A cook sets a griddle's temperature with this, often with greasy or gloved fingers, and must read the setting at a glance. It goes on a 6 mm spindle that stands 20 mm out of a painted front; a flat on the last 14 mm leaves 4.6 mm, and faces the dial mark that is set. The spindle turns 270°. Two screw heads, 7.6 mm across and 2.2 high, sit on the front 14 mm either side of the spindle and should be hidden. Dial marks are engraved from 30 mm radius outward and must stay visible. The worktop overhangs the front by 50 mm, and the part should stay at least 10 mm behind its edge. It lives with heat, fat and strong cleaners. We need 300 a year and won't pay for a mould.

With no mould to pay for, I machine it from brass bar. Free-cutting C360 turns and taps cleanly, and polished chrome stands up to fat and cleaners.

The skirt is 58 mm across, so its edge stops 1 mm short of the dial marks. It runs 1.5 mm clear of the front, and a recess 42 mm wide and 3 deep swallows the two screw heads. From the skirt a cone rises to an octagonal grip, 30 mm across flats and 15 high, which greasy fingers can turn. The top is 30 mm from the front, 20 behind the worktop's edge.

The pointer is a 5 mm round groove milled down the cone, which runs out toward the marks.

The bore is a plain 6 mm hole, the easiest to drill. An M4 set screw on the pointer's side, 16.5 mm up, presses on the spindle's flat and carries the torque.

The part in CadQuery (millimetres):

```python
"""Knob. z = 0 is the skirt's underside, 1.5 mm off the painted front; z points to the cook, and the pointer to -Y."""

from math import cos, radians, tan
import cadquery as cq

KNOB_D = 58
KNOB_RIM = 3
KNOB_CONE = 13.5
KNOB_H = 28.5
GRIP_AF, GRIP_ROOT, GRIP_EDGE = 30, 34, 1.5
POINTER_D, POINTER_SINK = 5, 1.4  # a groove that tapers out toward the rim
RECESS_D, RECESS_H, KNOB_BORE, SET_Z = 42, 3, 20, 16.5
SPINDLE = 6
X = cq.Vector(1, 0, 0)


def turned(*profile):
    """A round body about z from its (radius, z) outline."""
    return cq.Workplane("XZ").polyline(profile).close().revolve(360, (0, 0, 0), (0, 1, 0))


def drilled(d, depth, angle=140):
    """A blind hole along +z that ends in the drill's point."""
    return turned((0, 0), (d / 2, 0), (d / 2, depth), (0, depth + d / 2 / tan(radians(angle / 2))))


def pointer_line():
    """Middle of the pointer's round groove, at the grip and at the rim."""
    root, rim = cq.Vector(0, -GRIP_ROOT / 2, KNOB_CONE), cq.Vector(0, -KNOB_D / 2, KNOB_RIM)
    down = (rim - root).normalized()
    out = down.cross(X)
    return root + down + out * (POINTER_D / 2 - POINTER_SINK), rim - down + out * (POINTER_D / 2)


start, end = pointer_line()
pointer = cq.Plane(origin=start, xDir=X, normal=end - start)

grip = (
    cq.Workplane("XY", origin=(0, 0, KNOB_CONE))
    .polygon(8, GRIP_AF / cos(radians(22.5)))
    .extrude(KNOB_H - KNOB_CONE)
    .faces(">Z")
    .chamfer(GRIP_EDGE)
    .rotate((0, 0, 0), (0, 0, 1), 22.5)
)

knob = (
    turned((0, RECESS_H), (RECESS_D / 2, RECESS_H), (RECESS_D / 2, 0), (KNOB_D / 2 - 0.5, 0), (KNOB_D / 2, 0.5),
           (KNOB_D / 2, KNOB_RIM), (GRIP_ROOT / 2, KNOB_CONE), (0, KNOB_CONE))
    .union(grip)
    .cut(cq.Workplane(pointer).sphere(POINTER_D / 2))
    .cut(cq.Workplane(pointer).circle(POINTER_D / 2).extrude((end - start).Length))
    .cut(drilled(SPINDLE, KNOB_BORE + 1))
    .cut(cq.Workplane("XZ", origin=(0, 0, SET_Z)).circle(4 / 2).extrude(GRIP_AF))  # M4, onto the spindle's flat
)

result = knob
```
